Two landing legs, each 32 mm thick, are tied together at the rear of a drone by a bar that also carries the back of its granule hopper. The legs' axes are 631 mm apart at the bar's height and lean inward going up, at 77.6° to the bar. Clamps with 28 mm bores grip the bar beside each leg, with 6 mm pegs from both sides 55 mm from the leg's axis, tilted 24° from the horizontal and rising rearward. Two saddles with 28.6 mm bores sit 60 mm either side of the middle, each held by an upright M6 screw through the bar. In a hard landing each saddle presses down with 540 N. The bar lives in fertiliser dust, and 20,000 are needed a year.

The clamps and saddles set the outside at 28 mm, so only the wall is free. Held at the legs, the bar bends by 540 N × 0.256 m = 138 N m at the saddles, exactly where the upright screw holes weaken its top and bottom. With a 2 mm wall that would mean about 205 MPa, too near the yield of 6061-T6 for a place with holes. A 4 mm wall brings it down to about 130 MPa.

The bar is straight tube, sawn to 589 mm. Each end stops 21 mm from the leg's axis, which clears the leaning leg. Drilling adds two 6.6 mm holes for the saddles' screws and a 6.4 mm cross hole near each end for the pegs. Powder coating keeps the fertiliser off.

CAD program (CadQuery, mm):

```python
"""Rear crossbar."""

import math
import cadquery as cq

CLEAR = {3: 3.4, 4: 4.5, 5: 5.5, 6: 6.6, 8: 9}
TRACK, HOOP_LEAN = 778, 13.5
BAR_D = 28
BAR_WALL = 4
LEG_TOP, LEG_TOPS, LEG_FEET = 742, 106, 430
BAR_UP, BAR_GAP = 314, 21
PEG_D, PEG_OUT = 6, 55  # a tee's pegs key it to leg and bar
PAD_CELL_X = 60

lean = math.radians(HOOP_LEAN)
tee_x = TRACK / 2 - BAR_UP * math.sin(lean)  # where the axes of bar and leg cross
bar_half = tee_x - BAR_GAP
peg_x = tee_x - PEG_OUT

# The pegs run square to the plane of bar and leg
peg_plane = cq.Plane(
    origin=(0, 0, 0),
    xDir=(1, 0, 0),
    normal=(0, LEG_TOP * math.cos(lean), LEG_FEET - LEG_TOPS),
)

pad_holes = (
    cq.Workplane("XY")
    .pushPoints([(PAD_CELL_X, 0), (-PAD_CELL_X, 0)])
    .circle(CLEAR[6] / 2)
    .extrude(BAR_D, both=True)
)
peg_holes = (
    cq.Workplane(peg_plane)
    .pushPoints([(peg_x, 0), (-peg_x, 0)])
    .circle((PEG_D + 0.4) / 2)
    .extrude(BAR_D, both=True)
)

result = (
    cq.Workplane("YZ")
    .circle(BAR_D / 2)
    .circle(BAR_D / 2 - BAR_WALL)
    .extrude(bar_half, both=True)
    .cut(pad_holes)
    .cut(peg_holes)
)
```
